- What it is: the left ear aerial of a toy robot for children from six, on the side of the head. It should rake backward and rise visibly above the head.
- Datum: centre of a slot in the head's side wall, at eye height. The head's top is 18.8 mm above it.
- Slot: 9.2 mm fore and aft, 3.1 mm high. The two head shells close on it.
- Fixing point: a vertical 3.6 mm pin inside the head, 5.7 mm inward from the ear's seating face. The ear is lowered on it before the top shell goes on.
- Room: no higher than 40 mm above the datum.
- Use: falls, and children falling on it. It must bend without hurting and spring back, and must not come off.
- 100,000 a year.

Softness comes first, so the ear is moulded in TPU and its blade is only 3 mm thick. The blade ends in a 4.3 mm radius, 23.3 mm above the slot. That is 4.5 mm above the head, enough to be seen, with no point to poke. A 1.2 mm bevel takes the edge off the outer face.

A tongue of 9 x 3 mm fills the slot and keeps the ear from turning. It runs 9.5 mm into the head, and a 3.7 mm hole drops over the pin. About 2 mm of material remains beyond the hole to resist a pull. With the shells closed the tongue cannot lift off, so neither screw nor glue is needed.

An 18 mm disc covers the slot from outside and carries a dished hub, 13.6 mm across. The mould opens along the tongue; the pin hole lies across that direction and needs one side core.

The part in CadQuery (millimetres):

```python
"""Left ear. x points backward, y up and z away from the head."""

import math
import cadquery as cq

PIN_DRAFT = 0.6
EAR_X = 39.9
EAR_R = 9
EAR_T = 3
EAR_TIP = (11, 19)
EAR_TIP_R = 4.3
EAR_HEEL, EAR_BEVEL, EAR_HUB_D, EAR_HUB_H, EAR_DIMPLE_D = (-2.2, 1.2), 1.2, 13.6, 5.4, 7.6
EAR_PIN_X, EAR_PIN_D, EAR_TONGUE = 34.2, 3.6, (9, 3)


def level(z):
    return cq.Workplane("XY").workplane(offset=z)


def hull(plane, a, ra, b, rb):
    """The outline that is stretched round two circles, drawn on the plane."""
    dx, dy = b[0] - a[0], b[1] - a[1]
    along = math.atan2(dy, dx)
    spread = math.acos((ra - rb) / math.hypot(dx, dy))

    def rim(center, r, angle):
        return (center[0] + r * math.cos(angle), center[1] + r * math.sin(angle))

    return (
        plane.moveTo(*rim(a, ra, along + spread))
        .threePointArc(rim(a, ra, along + math.pi), rim(a, ra, along - spread))
        .lineTo(*rim(b, rb, along - spread))
        .threePointArc(rim(b, rb, along), rim(b, rb, along + spread))
        .close()
    )


bevel, hub, dimple = EAR_T - EAR_BEVEL, EAR_HUB_D / 2, EAR_DIMPLE_D / 2
blade = (EAR_HEEL, EAR_R - math.hypot(*EAR_HEEL) - 0.01, EAR_TIP, EAR_TIP_R)

ear = level(0).circle(EAR_R).extrude(bevel)
ear = ear.union(hull(level(0), *blade).extrude(bevel))
ear = ear.union(level(bevel).circle(EAR_R).extrude(EAR_BEVEL, taper=40))
ear = ear.union(hull(level(bevel), *blade).extrude(EAR_BEVEL - 0.01, taper=40))
ear = ear.union(
    cq.Workplane("XZ")
    .polyline([(0, 1), (hub, 1), (hub, EAR_HUB_H - 1.4), (hub - 1.6, EAR_HUB_H), (dimple + 0.4, EAR_HUB_H), (dimple, EAR_HUB_H - 1.2), (0, EAR_HUB_H - 1.2)])
    .close()
    .revolve(360, (0, 0, 0), (0, 1, 0))
)

# tongue
tongue = (
    cq.Workplane("XY")
    .workplane(invert=True)
    .rect(*EAR_TONGUE)
    .extrude(EAR_X - EAR_PIN_X + EAR_PIN_D / 2 + 2, taper=PIN_DRAFT)
)
pin_hole = (
    cq.Workplane("XZ")
    .center(0, EAR_PIN_X - EAR_X)
    .circle(EAR_PIN_D / 2 + 0.05)
    .extrude(EAR_TONGUE[1], both=True)
)

result = ear.union(tongue).cut(pin_hole)
```
